At the back of a robot joint, one part must hold the encoder read head true to the bearing that centres the encoder's tube. It also takes heat from the motor electronics above it.

Everything is measured from the joint axis. The flanged bearing is 27 mm across, its flange 28.5. Three M3 posts stand on a 70 mm circle at 60°, 180° and 300°. The read head, 10 × 16 mm, hangs on the motor side with its centre at radius 19.5, 30°. It has two M2 threads 5.5 mm to either side, tangentially, and 2 mm pins at 2.5 mm inward and at 3 mm outward, 2 mm sideways toward the post at 60°. Lead bundles pass near the rim at 30°, 210° and 330°. A 14 × 22 mm thermal pad presses on the other side at radius 23.6, 240°. A 4.8 mm wire bundle must be tied at the rim at 0°, over an 8 mm piece of nylon edging that keeps the wires off the sheet's edge. The edging is bonded on before the part goes in; it stands out 0.4 mm from the rim, and its legs reach 1.8 mm inward. The part goes in through an 84 mm opening. Loads are small; 1,500 a year.

What counts is the read head's place relative to the bearing. So the outline is laser cut, and the bearing seat and the two pin holes are then finished together: 27.06 mm for a bonded bearing, 2.03 mm for the pins. The M2 holes have clearance, because the pins locate.

I use 2 mm 5052 sheet. It is flat, stiff enough for these loads, and spreads the heat from the pad. The disc is 82 mm across, which leaves 1 mm all round in the opening, and 0.6 mm at the edging. The bearing's flange rests on the face and sets its height.

Three 7 mm notches in the rim let the leads rise past the disc, so they need not be threaded through holes with their plugs on. At 0° a slot of 3.2 × 1.6 mm takes the cable tie, with 2.2 mm of metal between it and the rim, so the edging's 1.8 mm legs stay clear of the slot.

The part in FreeCAD (millimetres):

```python
"""Large encoder carrier."""

import FreeCAD as App
import Part
from FreeCAD import Vector

CLEARANCE = {2: 2.4, 3: 3.4, 4: 4.5, 6: 6.6, 8: 9}
BOND_PLAY = 0.06  # added to the bonded bearing's diameter to get its seat
# encoders, tail bearing F6704 and drive board
post_circle = 70
tracks = (36, 50)
tail = (20, 27, 4)
board = 82
CARRIER_THICKNESS = 2
LEAD_ANGLES = {"motor": 210, "brake": 330, "encoder": 30}  # where the leads rise to the drive board
Z = Vector(0, 0, 1)


def polar(radius, angle):
    return App.Rotation(Z, angle).multVec(Vector(radius, 0, 0))


def circle_of(d, count, start=0):
    """Places on a bolt circle."""
    return [polar(d / 2, start + k * 360 / count) for k in range(count)]


def drill(part, places, d):
    """Holes through the part that is being built."""
    return part.cut([Part.makeCylinder(d / 2, CARRIER_THICKNESS + 2, place - Z) for place in places])


NOTCH = 7
TIE_SLOT = (3.2, 1.6, 3)  # length, width, and from the carrier's rim
READER_SCREWS = [Vector(0, -5.5, 0), Vector(0, 5.5, 0)]
READER_PINS = [Vector(-2.5, 0, 0), Vector(3, 2, 0)]
READER_PIN = (2, 1.8)
READER_PIN_HOLE = READER_PIN[0] + 0.03  # reamed with the tail bearing's seat


def notched_disc(hole):
    """The outline that the encoder carrier and the drive board share, notched for the leads."""
    disc = Part.makeCylinder(board / 2, CARRIER_THICKNESS)
    disc.rotate(Vector(), Z, LEAD_ANGLES["encoder"])  # puts the rim's seam line in a notch
    disc = drill(disc, [Vector()], hole)
    disc = drill(disc, circle_of(post_circle, 3, 60), 3.2)
    return drill(disc, [polar(board / 2 - 1, angle) for angle in LEAD_ANGLES.values()], NOTCH)


def reader_places(points):
    turn = App.Rotation(Z, LEAD_ANGLES["encoder"])
    return [turn.multVec(Vector(tracks[0] / 2 + 1.5, 0, 0) + point) for point in points]


def tie_slot():
    length, width, inset = TIE_SLOT
    x, r, h = board / 2 - inset, width / 2, (length - width) / 2
    a, b = Vector(x + r, -h, 0), Vector(x + r, h, 0)
    c, d = Vector(x - r, h, 0), Vector(x - r, -h, 0)
    outline = Part.Wire([
        Part.LineSegment(a, b).toShape(),
        Part.Arc(b, Vector(x, h + r, 0), c).toShape(),
        Part.LineSegment(c, d).toShape(),
        Part.Arc(d, Vector(x, -h - r, 0), a).toShape(),
    ])
    outline.translate(Vector(0, 0, -1))
    return Part.Face(outline).extrude(Vector(0, 0, CARRIER_THICKNESS + 2))


part = notched_disc(tail[1] + BOND_PLAY)
part = drill(part, reader_places(READER_SCREWS), CLEARANCE[2])
part = drill(part, reader_places(READER_PINS), READER_PIN_HOLE)
part = part.cut(tie_slot())

result = part
Part.show(result)
```
